- The hinge pin of a drone's folding arm. It must come out with hand tools when an arm is changed.
- Datum: the arm's middle plane.
- Two cheeks, 6 mm thick, have inner faces at ±24 mm. Each has a recess 14 mm across and 2 mm deep outside, and an 8.2 mm hole.
- A plastic bush in each cheek has an 8.04 mm bore and reaches from 23 to 27 mm.
- The arm's collar between them is 45.5 mm wide with an 8 mm bore. It clamps a 40 mm tube, so the pin bears only in its two walls, from 20 to 22.75 mm.
- Worst load: 1.7 kN across the pin, shared by both cheeks, at peak thrust.
- Movement: a quarter turn by hand, a few times a day.
- Spray, fertiliser and wash-down.
- 480 pins a year.

Corrosion and wear in plastic bushes call for a smooth stainless pin, so it is turned from 304 and passivated. The diameter is 7.96 mm: 0.08 mm of play in the bushes and 0.04 mm in the collar.

A head 13 mm across and 2 mm thick fills one recess and ends flush. The shank is 56 mm long, the distance between the two recess floors. An M5 thread in its far end takes a screw whose head sits in the other recess. The screw tightens against the pin's end, so it can hardly squeeze the cheeks together.

That thread is 12 mm deep and passes the shear plane at 24 mm. There the section is a ring of 30 mm², and half the load gives 850 / 30 = 28 MPa, which is low for this steel. Bending asks more: from the middle of the collar's wall to the middle of the bush is 3.6 mm, and 850 × 3.6 = 3060 N mm on the ring's 42 mm³ gives 73 MPa. The steel yields at about 205 MPa, so that holds too. A short taper at the tip helps it find the far bush. A plain flush head would give no grip while the screw is tightened or undone, and the pin would turn with it in its smooth bushes. It would so miss the need to come out with hand tools. The head therefore has a hexagon socket, 4 mm across flats and 3 mm deep, in which a second key holds the pin. The socket ends 27 mm from the middle plane, just where the bush begins, so it doesn't weaken the loaded length. Undoing the screw is still to be tested.

The part in OpenSCAD (millimetres):

```openscad
// Pivot pin. It stands along z, head up; z = 0 is the head's underside, 28 mm from the arm's middle plane.

$fn = 96;

PIN_TAP_D = 5;
PITCH = 0.8;
PIVOT_D = 8;
FORK_W = 48;
CHEEK_T = 6;
PIN_HEAD_D = 13;
PIN_HEAD_T = 2;
PIN_PLAY = 0.04;
PIN_TAP = 12;
PIN_KEY = 4;  // hexagon socket in the head, across flats
PIN_KEY_DEPTH = 3;
PIN_L = FORK_W + 2 * (CHEEK_T - PIN_HEAD_T);
eps = 0.01;

function drilled_depth(depth) = depth + 3 * PITCH;

// A blind thread, and the tap drill's hole below it.
module tapped_hole(d, depth) {
    translate([0, 0, -eps]) {
        cylinder(d = d, h = depth + eps);
        cylinder(d = d - PITCH, h = drilled_depth(depth) + eps);
    }
}

// The turned piece's half section, from (radius, z).
PIN_PROFILE = [
    [(PIVOT_D - PIN_PLAY) / 2 - 0.5, -PIN_L],
    [(PIVOT_D - PIN_PLAY) / 2, 0.5 - PIN_L],
    [(PIVOT_D - PIN_PLAY) / 2, 0],
    [PIN_HEAD_D / 2, 0],
    [PIN_HEAD_D / 2, PIN_HEAD_T - 0.5],
    [PIN_HEAD_D / 2 - 0.5, PIN_HEAD_T]
];

module pivot_pin() {
    difference() {
        rotate_extrude()
            polygon(concat([[0, -PIN_L]], PIN_PROFILE, [[0, PIN_HEAD_T]]));
        translate([0, 0, -PIN_L])
            tapped_hole(PIN_TAP_D, PIN_TAP);
        // a second key holds the pin here while its screw is turned
        translate([0, 0, PIN_HEAD_T - PIN_KEY_DEPTH])
            cylinder(r = PIN_KEY / 2 / cos(30), h = PIN_KEY_DEPTH + eps, $fn = 6);
    }
}

pivot_pin();
```
